This part closes the opening in a floor robot's underside ahead of the left drive wheel and keeps the wheel's grit from the motor inboard; 60,000 a year are needed. With x left and y rearward of the robot's centre and z above the floor, the opening spans x 71.5 to 141 and y -74.3 to -32.2, its front outer corner swept round to x 124, with a notch at x 100.7 to 109.3 back to y -30 and a 10.2 mm wide slot forward to a screw post at (122, -79), which takes a 2.6 mm pan head screw and is bored 9 mm wide up to its seat at z 20; a ledge lies 2 mm above the underside, which is flat at z 10 but rises at 24° beyond 137.5 mm from (0, 3.5). Above it end a housing's walls, foot at z 26, along x 105.3 to 107.1 and y -64.3 to -62.5, and a motor sleeve of radius 13.7, which turns with the wheel's arm, crosses the first of them at y -47.4, z 37, in a slot that is open down to the foot and 28.4 mm wide there. From about y -32 rearward the chassis has its own wall, just inboard of x 105.

The cover has to lie flush below and seal upward. I mould it in ABS, 2 mm thick, so that it fills the depth between underside and ledge. Its outer face follows the flat and the 24° rise, and nothing stands out to catch a rug. The outline is 0.3 mm inside the opening, with a tab for the rear notch.

Two screws hold it. A boss 8.4 mm across rises to the post's seat at z 20, and the screw's head is sunk in a 5.6 mm well. That screw alone is not enough: the ledge only stops the cover from going up, and a 10 N tug down at the rear edge, 41.5 mm behind the root of the screw's ear, would put 415 / (9.6 × 2² / 6) = 65 MPa on that root, where ABS yields at about 40. So a second such boss and screw sit at (85, -39.5), with the seat at z 15. The worst place for the tug is then the rear outer corner, 45 mm from the line through both screws. The inner front corner bears up against the ledge, and the floor bends along that line, which has 48 mm of floor beside the boss: 450 / (48 × 2² / 6) = 14 MPa. The ear's screw takes about 10 N of this, 5 mm from the root: 50 / (9.6 × 2² / 6) = 8 MPa. The second screw needs something to bite into, so I ask the chassis's designer for a 5.6 mm boss above it, from z 15 to 23, with a hole 2.05 mm wide and 7 mm deep, and joined to the wall behind the opening.

Against grit, a 1.8 mm wall stands on the inside under the housing's two walls. It ends at z 25.8, 0.2 mm short of them, so the screws still pull the cover home. The motor sleeve hangs down to z 23.3, lower than that, so the wall has a saddle of radius 13.9, which clears the sleeve by 0.2 mm.

A wall of that height alone would let grit through to the motor, because beside the sleeve the housing's slot is open, 6 mm wide on each side at its foot. So inside the slot, from y -61.1 to -33.7, the wall rises to z 31 with the saddle cut through it, which leaves slits under 2 mm. At the rear it runs back to y -30.5, alongside the chassis's wall; if it stopped at y -36, about 4 mm would stay open. Its front leg runs out to x 133.5, as far as the ledge allows, but the housing's wall runs on to x 138, and between that and the ledge a hole about 5 mm high stays open. I ask the chassis's designer to close it with a rib in line with the leg, from the ledge's edge out to the chassis's rim and up to z 25.8. Beyond x 139 the housing's corner is cut back and leaves a slit 2 mm wide beside the rim, so there the rib should go up to z 50. Without this rib, grit still gets round the leg's end to the motor. Wall and bosses all draw straight up, and a plain two-plate mould is enough.

CAD program (build123d, mm):

```python
"""Left cover."""

from functools import cache
from itertools import accumulate
from math import asin, atan2, cos, degrees, dist, radians, sin, tan
from build123d import *

WALL = 2
DRAFT = 0.5
LEAD_IN = 0.3
CLEAR = 3
UNDER = 10
TOP = 80
CREASE_Y, CREASE_R, BEVEL = 3.5, 137.5, 24  # the flat underside ends in a cone
NOSE_R, NOSE_BEVEL = 158, 58  # a steeper band along the front
BAY_FRONT = -30.3
DOOR = (-69, 69, -78.3, -32.5)
COVER_SCREW, COVER_SEAT, COVER_RECESS = (122, -79), 20, (-129.5, -119, -69.5, -58)
REAR_SCREW, REAR_SEAT = (85, -39.5), 15  # keeps the rear edge up
DUST_RISE = 31  # top of the dust wall inside the housing's slot
END_PLAY = 0.2
WHEEL_TRAIN = [(0.5, 12, 30), (0.5, 14, 36), (0.6, 12, 40), (0.7, 12, 35)]  # module, pinion, wheel: 62.5 to 1
WHEEL_Y = 7.5
WHEEL_D = 66
WHEEL_Z = WHEEL_D / 2
PIVOT_Z = 37
ARM_PINS = list(accumulate(m * (a + b) / 2 for m, a, b in WHEEL_TRAIN))
ARM_L = ARM_PINS[-1]
ARM_TILT = degrees(asin((PIVOT_Z - WHEEL_Z) / ARM_L))
PIVOT_Y = WHEEL_Y - ARM_L * cos(radians(ARM_TILT))
SLEEVE_R = 13.9
HOUSING = (105.3, 141.9, -64.3, 44.8)
HOUSING_FOOT = 26
HOUSING_WALL = 1.8
BRUSH = (-100.5, -91)
DISH_R = 31
DISH_TOP = 15.5
NOSE_D = 28.6
CUT, KEEP = Mode.SUBTRACT, Mode.INTERSECT


def polar(r, angle, about=(0, 0)):
    return about[0] + r * cos(radians(angle)), about[1] + r * sin(radians(angle))


def bearing(a, b):
    return degrees(atan2(b[1] - a[1], b[0] - a[0]))


def rect(x0, x1, y0, y1, r=0):
    with BuildSketch() as sketch:
        with Locations(((x0 + x1) / 2, (y0 + y1) / 2)):
            Rectangle(abs(x1 - x0), abs(y1 - y0))
        if r:
            fillet(sketch.vertices(), r)
    return sketch.sketch


def discs(points, d):
    with BuildSketch() as sketch:
        with Locations(*points):
            Circle(d / 2)
    return sketch.sketch


def disc(d, x=0, y=0):
    return discs([(x, y)], d)


def poly(points, r=0):
    if sum(a[0] * b[1] - a[1] * b[0] for a, b in zip(points, [*points[1:], points[0]])) < 0:
        points = points[::-1]
    with BuildSketch() as sketch:
        Polygon(*points, align=None)
        if r:
            fillet(sketch.vertices(), r)
    return sketch.sketch


def bar(a, b, w):
    """A slot of this width, with its round ends about a and b."""
    with BuildSketch() as sketch:
        with Locations(((a[0] + b[0]) / 2, (a[1] + b[1]) / 2)):
            SlotCenterToCenter(dist(a, b), w, rotation=bearing(a, b))
    return sketch.sketch


def flip(sketch):
    """The sketch on the other side of x = 0."""
    return Sketch([face if face.normal_at().Z > 0 else -face for face in sketch.mirror(Plane.YZ).faces()])


def prism(sketch, z0, z1, slope=DRAFT, plane=Plane.XY):
    """The sketch extruded from z0 to z1, and narrowing toward z1 by the draft."""
    solids = []
    for face in sketch.faces():
        solid = Solid.extrude(Pos(0, 0, z0) * face, (0, 0, z1 - z0))
        if slope:
            sides = [side for side in solid.faces() if abs(side.center().Z - (z0 + z1) / 2) < abs(z1 - z0) / 4]
            solid = solid.draft(sides, Plane((0, 0, z0), z_dir=(0, 0, z1 - z0)), slope)
        solids.append(plane.location * solid)
    return Part(solids)


def pull(sketch, z0, z1, mode=Mode.ADD, slope=DRAFT, plane=Plane.XY):
    """Feature: a drafted extrusion."""
    add(prism(sketch, z0, z1, slope, plane), mode=mode)


def straight(sketch, z0, z1, mode=Mode.ADD, plane=Plane.XY):
    """Feature: an extrusion without draft, for seats, teeth and low walls."""
    extrude((plane.offset(z0).location * sketch).faces(), amount=abs(z1 - z0), dir=plane.z_dir * (1 if z1 > z0 else -1), mode=mode)


def turned(profile, x=0, y=0):
    """A profile of (radius, z), as points or a sketch, revolved about the upright through x, y."""
    section = poly(profile) if isinstance(profile, list) else profile
    return Pos(x, y) * Solid.revolve((Plane.XZ.location * section).face(), 360, Axis.Z)


def holes(points, d, mouth, end, plane=Plane.XY):
    """Feature: cored holes with a lead-in at the mouth; deep ones taper."""
    way, depth = (1 if end > mouth else -1), abs(end - mouth)
    tip = d / 2 - (depth * tan(radians(DRAFT)) if depth > 9 else 0)
    profile = [(0, mouth), (d / 2 + LEAD_IN, mouth), (d / 2, mouth + way * LEAD_IN), (tip, end), (0, end)]
    add([plane.location * turned(profile, x, y) for x, y in points], mode=CUT)


@cache
def belly(t=0):
    """All that lies more than t above the underside: the flat, the bevel and the side brush's dish."""
    crease = (CREASE_R - t * tan(radians(BEVEL / 2)), UNDER + t)
    nose_r = NOSE_R - t * sin(radians((BEVEL + NOSE_BEVEL) / 2))
    nose = (nose_r, crease[1] + (nose_r - crease[0]) * tan(radians(BEVEL)))
    edge = polar(24, NOSE_BEVEL, nose)
    hull = turned([(0, UNDER + t), crease, nose, edge, (edge[0], TOP), (0, TOP)], 0, CREASE_Y)
    dish = turned([(0, UNDER - 2 + t), (DISH_R + 6, UNDER - 2 + t), (NOSE_D / 2, DISH_TOP + t), (0, DISH_TOP + t)], *BRUSH)
    return hull - dish


def skin(sketch, low, high):
    """The layer of the underside between these two depths, inside the sketch."""
    return (prism(sketch, 0, 40, 0) & belly(low)) - belly(high)


def cover_outline(by=0):
    """The left wheel cover, without its ear."""
    x0, x1, y0, y1 = DOOR[1] + 2.8 - by, 140.7 + by, -74 - by, DOOR[3] + by
    with BuildSketch() as sketch:
        with BuildLine():
            side = Polyline((COVER_SCREW[0] + 2, y0), (x0, y0), (x0, y1), (x1, y1), (x1, -51))
            TangentArc(side @ 1, side @ 0, tangent=(0, -1))
        make_face()
    return Sketch([face if face.normal_at().Z > 0 else -face for face in sketch.faces()])


def cover_plan(by=0):
    ear = bar(COVER_SCREW, (COVER_SCREW[0], -66), 9.6 + 2 * by)
    return cover_outline(by) + [ear, rect(101 - by, 109 + by, -40, BAY_FRONT + by)]


side = 1

hand = (lambda sketch: sketch) if side > 0 else flip
screw, wall_x = [(side * COVER_SCREW[0], COVER_SCREW[1])], (HOUSING[0], HOUSING[0] + HOUSING_WALL)
rear_screw, rise = [(side * REAR_SCREW[0], REAR_SCREW[1])], SLEEVE_R - 0.2  # half the length of the wall's rise
with BuildPart() as cover:
    add(prism(hand(cover_plan()), UNDER - 1, 40, 0) - belly(WALL))
    pull(discs(screw, 8.4), UNDER - 1, COVER_SEAT)
    pull(discs(rear_screw, 8.4), UNDER - 1, REAR_SEAT)
    # Dust wall, its rise inside the housing's slot, and the saddle under the motor's sleeve
    pull(hand(rect(*wall_x, HOUSING[2], -30.5) + rect(wall_x[0], 133.5, HOUSING[2], HOUSING[2] + HOUSING_WALL)), UNDER, HOUSING_FOOT - END_PLAY)
    pull(hand(rect(*wall_x, PIVOT_Y - rise, PIVOT_Y + rise)), UNDER, DUST_RISE)
    straight(disc(2 * SLEEVE_R, PIVOT_Y, PIVOT_Z), side * (wall_x[0] - 1), side * (wall_x[1] + 1), CUT, Plane.YZ)
    add(belly(), mode=KEEP)
    if side < 0:
        add(skin(rect(*COVER_RECESS, 1), -1, 0.2), mode=CUT)
    pull(discs(screw, 5.6), UNDER, COVER_SEAT - WALL, CUT)
    holes(screw, CLEAR, COVER_SEAT - WALL, COVER_SEAT)
    pull(discs(rear_screw, 5.6), UNDER, REAR_SEAT - WALL, CUT)
    holes(rear_screw, CLEAR, REAR_SEAT - WALL, REAR_SEAT)

result = cover.part
```
